A pool robot must weigh little under water, so each flank has a pocket for buoyancy.

- The pocket is 90 mm long, 55.4 mm high and 20 mm deep, with 2 mm corner radii. A screwed plate closes it.
- Two of these pieces lie one behind the other in each pocket and must not rattle in depth.
- Two bosses cross the pocket, 16 and 74 mm from its rear end and 37.4 mm above its floor. They are 7.7 mm thick at the mouth and 8.2 mm at the back.
- One pocket's pair must displace at least 80 cm³.
- The pocket floods with chlorinated water, at up to 5 m depth (49 kPa).
- The same piece must serve both flanks.
- 240,000 are needed a year.

The piece has to fill its half of the pocket with something that stays light when wet, so it is closed-cell foam. A flat outline with two holes can be die cut from sheet in one stroke and needs no mould.

Two layers share 20 mm of depth, but 10 mm sheet would leave no squeeze: a pair cut from sheet 0.3 mm too thin would have 0.6 mm of play, and more when the water shrinks it. So the sheet is 11 mm thick, and the plate squeezes the pair by 2 mm. The outline is 89 × 54.4 mm, 1 mm less than the pocket each way, with 3 mm corners that clear the pocket's 2 mm radii. The holes are 8.4 mm, which passes the bosses' 8.2 mm roots, so the foam hangs on them while the plate is fitted.

The holes lie symmetrically along the length, so the piece fits either flank. Squeezed to 10 mm, each displaces 89 × 54.4 × 10 mm less the holes, about 47 cm³, so a pair gives 94 cm³. How much the foam shrinks at 49 kPa is to be tested: a pair that loses more than 2 of its 22 mm, or 9%, comes loose at that depth.

The part in build123d (millimetres):

```python
"""Side float. Closed-cell foam, hung on the two bosses in its pocket.

The constants give places on the robot: x forward from its front axle, y outward from its middle, z up from the pool's floor.
The piece itself is drawn about the middle of its outline, with Y up and its thickness along Z.
"""

from build123d import *

WALL = 2.6
FLOOR_Z = 14
POCKET = (-228, -138, 72, 132)  # for a float: from x, to x, top, back wall y
FLOAT_HOLE, FOAM = 8.4, 11  # two layers in each pocket, which the plate squeezes from 22 to 20
POCKET_SCREWS = [(-212, 54), (-154, 54)]

x0, x1, top, back = POCKET
low = FLOOR_Z + WALL
with BuildPart() as foam:
    with BuildSketch():
        RectangleRounded(x1 - x0 - 1, top - low - 1, 3)
        with Locations([(x - (x0 + x1) / 2, z - (low + top) / 2) for x, z in POCKET_SCREWS]):
            Circle(FLOAT_HOLE / 2, mode=Mode.SUBTRACT)
    extrude(amount=FOAM)

result = foam.part
```
